Two water fillers on the underside of a window robot need closures that the user opens with a finger and can't lose. That makes 200,000 a year.

Datum: the filler's axis where it meets the robot's underside; x along the pocket, depth measured inward.
- The pocket is 2 mm deep, from x = -17.4 to 22 and 15 mm wide. Its end at x = 22 is rounded for a fingertip. Its walls lean in by 8°, so its floor is 0.28 mm smaller all round.
- The filler's bore is 9 mm and starts at depth 2. At depth 4.4 it steps out to 9.4 mm.
- At x = -11.4 there is a hole of 2.8 mm through a wall that reaches from depth 2 to 3.8. Behind it a room 6 mm across and 4.5 mm deep is free.
- The glass passes 8 mm below the underside.
- Outside the closure the pressure is 8 kPa lower than inside the tank.
- Water with window cleaner; hundreds of openings.

Suction tries to pull the closure out, but only with 0.008 N/mm² × 64 mm² = 0.5 N. A soft press fit is enough, and silicone gives fit, seal and hinge in one pressed piece.

The stopper is 9.4 mm across in the 9 mm bore, a squeeze of 0.2 mm all round. A bead of 9.8 mm catches behind the step. The stopper is hollow, so that it gives, and only 3.6 mm long, so it peels out by bending while the other end stays fixed.

That end has a stud of 3.2 mm in the 2.8 mm hole. Its conical head of 4.7 mm is pushed through once and then holds as a tether; in the mould the same head strips out because it is soft.

The cover plate is 26 × 14.2 × 1.8 mm and is sunk 0.2 mm into the pocket. It ends at x = 9. A tab there reaches on to x = 11 and stands 1 mm proud to pull on, 7 mm from the glass. The last 11 mm of the pocket are free for the finger.

The model, in CadQuery:

```python
"""Filler plug. The origin lies on the filler's axis at the glass: the robot's underside is z = 8, and z points inward."""

import cadquery as cq

BASE_Z = 10
TRAY_Z = 8
PLUG_W, PLUG_TAIL, PLUG_NOSE, PLUG_STUD, FILLER_D = 15, 17.4, 9, 11.4, 9
PLUG_ROOF, PLUG_STUD_D, PLUG_STUD_HEAD = 11.8, 3.2, 4.7
NECK_STEP_Z = 12.4

face, r, stud, head = TRAY_Z + 0.2, FILLER_D / 2 + 0.2, PLUG_STUD_D / 2, PLUG_STUD_HEAD / 2

# The cover's corners are rounded by 0.6
cover = (
    cq.Workplane("XY", origin=(-PLUG_TAIL + 0.4, 0, face))
    .box(PLUG_TAIL - 0.4 + PLUG_NOSE, PLUG_W - 0.8, BASE_Z - face, centered=(False, True, False))
    .edges("|Z")
    .fillet(0.6)
)

# pull tab
tab = (
    cq.Workplane(cq.Plane(origin=(PLUG_NOSE - 0.4, 0, face + 0.6), xDir=(1, 0, 0), normal=(0, 0, -1)))
    .placeSketch(cq.Sketch().rect(4.8, 7.6).vertices().fillet(0.6))
    .extrude(1.8, taper=5)
)

# a short stopper, which peels out before the tether is taut; its ring catches behind a step in the tank's neck
stopper = (
    cq.Workplane("XZ")
    .polyline([
        (r - 1.8, BASE_Z),
        (r, BASE_Z),
        (r, NECK_STEP_Z),
        (r + 0.2, NECK_STEP_Z + 0.3),
        (r - 0.6, NECK_STEP_Z + 1.2),
        (r - 1.6, NECK_STEP_Z + 1.2),
    ])
    .close()
    .revolve(360, (0, 0, 0), (0, 1, 0))
)

# tether stud
tether_stud = (
    cq.Workplane("XZ", origin=(-PLUG_STUD, 0, 0))
    .polyline([
        (0, BASE_Z),
        (stud, BASE_Z),
        (stud, PLUG_ROOF),
        (head, PLUG_ROOF),
        (head, PLUG_ROOF + 0.8),
        (1, PLUG_ROOF + 2.6),
        (0, PLUG_ROOF + 2.6),
    ])
    .close()
    .revolve(360, (0, 0, 0), (0, 1, 0))
)

filler_recess = cq.Workplane("XY", origin=(0, 0, face)).circle(FILLER_D / 2).extrude(0.3, taper=20)
stud_recess = cq.Workplane("XY", origin=(-PLUG_STUD, 0, face)).circle(4.5 / 2).extrude(0.7, taper=45)

result = (
    cover.union(tab)
    .union(stopper)
    .union(tether_stud)
    .cut(filler_recess)
    .cut(stud_recess)
)
```
